One thyristor in a gel-filled module gets its trigger pulse, about 1 A, through this lead. Origin: the centre of the gate contact, on the chip's top face; z is up.

- Gate: 3 mm in diameter. Copper lies on the +x, −y side, 2.76 mm from the centre and 1.5 mm high.
- Far end: a brass tab whose flat face is at x −23.1, faces +x, and spans y 4.2 to 7.0. Solder at about z 5, above a plastic block that ends at z 4.5.
- A terminal at up to 1600 V stands between, from x −3.4 to −12.7, with its edge at y 0.3. Keep 2 mm from it.
- Beyond x −14.2 a housing wall reaches y 2.4. Another tab stands at x −18.5, from y 4.2 outward.
- An insulating sleeve, 1 mm outside and 21 mm long, is threaded on the long run.
- Both ends are soldered from above; heat must not strain the joints.
- 50,000 a year.

The lead has to pass a live terminal, then a wall, and still arrive on the tab's face. It starts with a 2.2 mm flat lap on the gate, rises to z 5, moves out to y 3.3 and runs straight past both. At y 3.3 the sleeved wire clears the terminal by 2.5 mm and the wall by about 0.4 mm. A last bend lays it across the tab for a second lap of about 2.5 mm.

It is 0.5 mm copper wire, tinned for soldering. Its 38 mm have about 3.4 mΩ, nothing to a 1 A pulse. Soft wire this thin yields at its bends before it strains the laps.

A bending machine makes all four bends at one radius, 0.8 mm on the centre line, with straights between them. The long straight is 23 mm, enough for the 21 mm sleeve. The rise stands 1.2 mm from the copper beside the gate.

CAD program (CadQuery, mm):

```python
"""Gate wire B, drawn in the module's axes: the centre of the gate contact, the brief's origin, is at (-17.2, 6.2, 4.98)."""

import cadquery as cq

BASE_T = 3
BOW = 0.1
BASE_Z = BASE_T + BOW  # top of the module's baseplate, at its fixing screws
POCKET_X = -38.2
TOWER_Y = 11.8
TILE_T = 0.38
FOIL_T = 0.3
CHIP_T = 0.4
CHIP_X = 11
GATE = 6.2
BUFFER_T = 0.5
FOIL_Z = BASE_Z + FOIL_T + TILE_T
STACK_Z = FOIL_Z + FOIL_T
STACK_H = 2 * BUFFER_T + CHIP_T
TAB_W = 2.8
TAB_T = 0.8
TAB_PITCH = 5
WIRE_D = 0.5
WIRE_R = 0.8
WIRE_Z = 10
WIRE_SINK = 0.02
GATE_LAP = 2.2
GATE_LANE = 9.5
GATE_TAB_X = POCKET_X - TAB_PITCH / 2


def wire_path(x, y, z, lap, lane, tab_x):
    """A flat soldered lap, up, out to its lane, along the wall, and across the face of its tab, where it is lapped again."""
    side = 1 if y > 0 else -1
    z, rise_x, face_x = z + WIRE_D / 2 - WIRE_SINK, x + lap / 2 + WIRE_R, tab_x + (TAB_T + WIRE_D) / 2 - WIRE_SINK
    end = TOWER_Y + (TAB_W - WIRE_D) / 2 * (1 if lane < TOWER_Y else -1)
    return [(x - lap / 2, y, z), (rise_x, y, z), (rise_x, y, WIRE_Z), (rise_x, side * lane, WIRE_Z),
            (face_x, side * lane, WIRE_Z), (face_x, side * end, WIRE_Z)]


GATE_WIRE_B = wire_path(-CHIP_X - GATE, GATE, STACK_Z + STACK_H - BUFFER_T, GATE_LAP, GATE_LANE, GATE_TAB_X)
path = GATE_WIRE_B

line = cq.Wire.makePolygon([cq.Vector(*p) for p in path]).fillet(WIRE_R)

result = cq.Workplane("YZ", origin=path[0]).circle(WIRE_D / 2).sweep(line)
```
